- Tells the control that an axis has reached its home end, by blocking the light in a slot sensor.
- Carriage: its flat underside runs 28 mm above the bed. It has two M3 threads 8 mm apart along the travel, 6 mm to one side of the sensor's slot. Screws go in from below.
- Sensor: stands on the bed, 15 mm high. Its slot is 5 mm wide, open at the top and at both ends, with its floor 5 mm above the bed.
- At home the part is centred on the light beam. The beam must stay blocked through 2 mm of overrun and 3 mm of bumper squash.
- No contact and no load but its own weight, at up to 500 mm/s.
- Clean and dry, under covers.
- 900 a year, the same part on three axes.

A thin blade hanging into the slot does the job, with a foot for the two screws. Both come from one strip of 1 mm steel, laser cut and folded once. Zinc plating protects it, edges included.

The blade hangs 22 mm below the carriage. Its tip is then 6 mm above the bed: 1 mm off the slot's floor and 9 mm down into the slot. At 1 mm thick it has 2 mm of air on each side, so small errors in fitting do no harm.

It is 15 mm long, so it covers the beam for 7.5 mm each way from home. Overrun and bumper squash use 5 mm of that.

The foot reaches 10 mm from the blade's middle. Its 3.4 mm holes end 2.8 mm short of the bend, so folding should not pull them oval, and the screw heads sit on flat metal.

CAD program (CadQuery, mm):

```python
"""Home flag. z = 0 is the carriage's underside, 28 mm above the bed; x runs along the travel, and y = 0 is the blade's middle."""

import cadquery as cq

THIN = 1
CLEAR = {3: 3.4, 4: 4.5, 5: 5.5, 6: 6.6}  # ISO 273 medium
FLAG_SCREWS = ((-4, -6), (4, -6))

flag = (
    cq.Workplane("YZ")
    .moveTo(-10, 0)
    .lineTo(THIN / 2 - 2 * THIN, 0)
    .tangentArcPoint((THIN / 2, -2 * THIN), relative=False)
    .lineTo(THIN / 2, -22)
    .lineTo(-THIN / 2, -22)
    .lineTo(-THIN / 2, -2 * THIN)
    .tangentArcPoint((THIN / 2 - 2 * THIN, -THIN), relative=False)
    .lineTo(-10, -THIN)
    .close()
    .extrude(15 / 2, both=True)
)
flag = (
    flag.faces(">Z")
    .workplane(origin=(0, 0, 0))
    .pushPoints(FLAG_SCREWS)
    .hole(CLEAR[3], THIN)
)

result = flag
```
